In a vacuum drying oven, customers' aluminium shelves 635 mm wide slide in between two flat stainless walls that stand 650 apart and are 762 deep, and each shelf needs a support on either wall that also carries the wall's heat into it, as there is hardly any air to do so. There are 26 levels at a pitch of 31.75 mm, and a loaded shelf weighs 110 N, half of it on each side, and may be pushed hard against one wall. With 7,800 supports a year, they stay in the chamber for good, at up to 250 °C in water and solvent vapour, and are wiped clean.

A shelf has 650 − 635 = 15 mm of side play. The ledge is 19 mm wide, so a shelf pushed against one wall still has 4 mm of support on the other.

In that position 55 N acts near the ledge's tip, about 18 mm from the upright leg. Over a length of 680 mm, sheet of 1 mm then sees 55 × 18 / (680 × 1² / 6) = 9 MPa, so strength asks for nothing thicker.

The leg is 12 mm high and lies flat on the wall, which gives room for a row of spot welds and a path for the heat. It hangs below the ledge, so nothing stands up in the shelf's way, and it leaves about 20 mm to the next ledge down.

Stainless 304 resists the vapour, welds to the stainless wall and grows with it. The rail is one laser-cut strip with a single fold, and its smooth faces wipe clean. Left square, the ledge's two free corners could cut a hand that slides a shelf in or wipes the chamber, so they are rounded to 5 mm in the laser cut, and all the rail's edges are deburred. Between the roundings the ledge keeps its full width over 680 − 2 × 5 = 670 mm.

The model, in build123d:

```python
"""Shelf rail. x runs along the wall, y points up from the ledge's top, and z from the wall into the chamber."""

from build123d import *

RAIL_W, RAIL_H, RAIL_T = 19, 12, 1
RAIL_L = 680
RAIL_R = 5  # the ledge's free corners, which hands pass; all edges are deburred


def outline(points):
    """A face from (x, y) or (x, y, corner radius) points."""
    with BuildSketch() as shape:
        Polygon(*[p[:2] for p in points], align=None)
        for x, y, radius in [p for p in points if len(p) == 3]:
            fillet(shape.vertices().sort_by_distance((x, y, 0))[0], radius)
    return shape.sketch


def prism(plane, face, span, mode=Mode.ADD):
    """Extrudes a face drawn in a main plane between two values of the third coordinate, or by a width about zero."""
    start, end = span if isinstance(span, tuple) else (-span / 2, span / 2)
    way = Vector(*map(abs, plane.z_dir))
    extrude(Pos(way * start) * (plane * face), end - start, dir=way, mode=mode)


def folded(points, t, radius=None):
    """The section of a folded sheet that lies to the left of the points; the inner radius is t unless given."""
    radius, path = radius or t, [Vector(p) for p in points]
    lefts = [(b - a).normalized().rotate(Axis.Z, 90) for a, b in zip(path, path[1:])]
    near, far = [], []
    for p, m, n in zip(path, lefts[:1] + lefts, lefts + lefts[-1:]):
        q, turn = p + (m + n) * (t / (1 + m.dot(n))), m.cross(n).Z
        bend = abs(turn) > 1e-6
        near.append((p.X, p.Y, radius + t * (turn > 0)) if bend else (p.X, p.Y))
        far.append((q.X, q.Y, radius + t * (turn < 0)) if bend else (q.X, q.Y))
    return outline(near + far[::-1])


with BuildPart() as rail:
    prism(Plane.YZ, folded([(-RAIL_H, 0), (0, 0), (0, RAIL_W)], RAIL_T), RAIL_L)
    fillet(rail.edges().filter_by(Axis.Y).group_by(Axis.Z)[-1], RAIL_R)

result = rail.part
```
